Operators load five harness bodies onto this bar, drop it onto a robot's cradle and lift it off by hand after gluing. The robot also turns it upside down. Three go with each robot, so plan for 900 a year.

Datum: the centre of the cradle's middle window, on its top face. Bodies are 40.6 x 27.6 x 9 mm with 5 mm corners. On the back each has a tab 10 x 4 x 5 mm, and 4.5 mm holes at (±14, ±7) from its centre. They sit 47.5 mm apart along x, their backs 4 mm above the cradle. A needle must reach each back through the cradle's windows, 20 x 10 mm, under the bodies' centres.

The cradle has 4 mm pins at x ±120.5, y 4, standing up 3 mm, and flush magnets 10 x 2 mm at x ±71.25, y 3.5. Matching magnets go into the bar. Behind the bar, from y 16.5 on, stands the head of the shaft that carries the cradle, 40 mm wide about x 0 and 12.5 mm high; the bar must stay clear of it. Silicone pegs hold the bodies: 4.5 mm shank, head 7 x 1.2, collar 6 x 1. Loaded, the bar weighs 1.7 N.

A hand-held plate with pockets is quickly milled, so I take 6061-T6 plate, 250 x 35 x 6 mm, machined in two set-ups, tumbled so that it doesn't cut fingers or wires, and anodised.

Five nests of 41 x 28 mm, 2 mm deep, give the bodies 0.4 mm of play and leave the floor at the required 4 mm. A window of 20 x 10 mm in each floor lets the tab down and the needle in.

One cradle pin gets a round 4.03 mm hole and the other a slot 1 mm longer, so the bar drops on without jamming. The round hole is chamfered underneath as a lead-in. The magnets lie in 2 mm pockets from below, centred between nests, and leave 2 mm of floor where they reach under them.

Each nest has two peg holes on a diagonal. They are recessed 1.2 mm for the head and 1 mm for the collar, so each peg grips the 1.8 mm of metal between.

The part in CadQuery (millimetres):

```python
"""Fixture bar."""

import cadquery as cq

BAR_LENGTH = 250
BAR_Y = (-19, 16)
BAR_T = 6
NESTS, NEST_SIZE, NEST_DEPTH, WINDOW = [(47.5 * k, 0) for k in range(-2, 3)], (41, 28), 2, (20, 10)
BAR_PINS = [(-120.5, 4), (120.5, 4)]
BAR_PIN_HOLE = 4.03
MAGNETS, MAGNET_D, MAGNET_T = [(-71.25, 3.5), (71.25, 3.5)], 10, 2  # between the nests
PEG_AT, PEG_HOLE = (14, 7), 4.5  # rubber pegs in two of its holes keep the work in the nest upside down
PEGS, PEG_HEAD, PEG_COLLAR = [PEG_AT, (-PEG_AT[0], -PEG_AT[1])], (7, 1.2), (6, 1)  # head and collar lock each peg in the bar


def around(centres, offsets):
    return [(a + u, b + v) for a, b in centres for u, v in offsets]


bar = (
    cq.Workplane("XY")
    .moveTo(0, sum(BAR_Y) / 2)
    .rect(BAR_LENGTH, BAR_Y[1] - BAR_Y[0])
    .extrude(BAR_T)
    .edges("|Z")
    .fillet(1)
)

# round pin hole with a lead-in at the underside, and a slot for the other pin
bar = (
    bar.pushPoints(BAR_PINS[:1])
    .circle(BAR_PIN_HOLE / 2)
    .cutBlind(BAR_T)
    .edges(cq.selectors.NearestToPointSelector((*BAR_PINS[0], 0)))
    .chamfer(0.5)
    .pushPoints(BAR_PINS[1:])
    .slot2D(1 + BAR_PIN_HOLE, BAR_PIN_HOLE)
    .cutBlind(BAR_T)
)

nests = (
    cq.Workplane("XY", origin=(0, 0, BAR_T - NEST_DEPTH))
    .pushPoints(NESTS)
    .rect(*NEST_SIZE)
    .extrude(NEST_DEPTH)
    .edges("|Z")
    .fillet(5)
)
windows = (
    cq.Workplane("XY")
    .pushPoints(NESTS)
    .slot2D(*WINDOW)  # the needle reaches the bodies' backs through these
    .extrude(BAR_T)
)
magnets = cq.Workplane("XY").pushPoints(MAGNETS).circle((MAGNET_D + 0.1) / 2).extrude(MAGNET_T)
bar = bar.cut(nests).cut(windows).cut(magnets)

pegs = around(NESTS, PEGS)
holes = cq.Workplane("XY").pushPoints(pegs).circle(PEG_HOLE / 2).extrude(BAR_T)
heads = cq.Workplane("XY").pushPoints(pegs).circle((PEG_HEAD[0] + 0.2) / 2).extrude(PEG_HEAD[1])
collars = (
    cq.Workplane("XY", origin=(0, 0, BAR_T - NEST_DEPTH))
    .pushPoints(pegs)
    .circle((PEG_COLLAR[0] + 0.2) / 2)
    .extrude(-PEG_COLLAR[1])
)

result = bar.cut(holes).cut(heads).cut(collars)
```
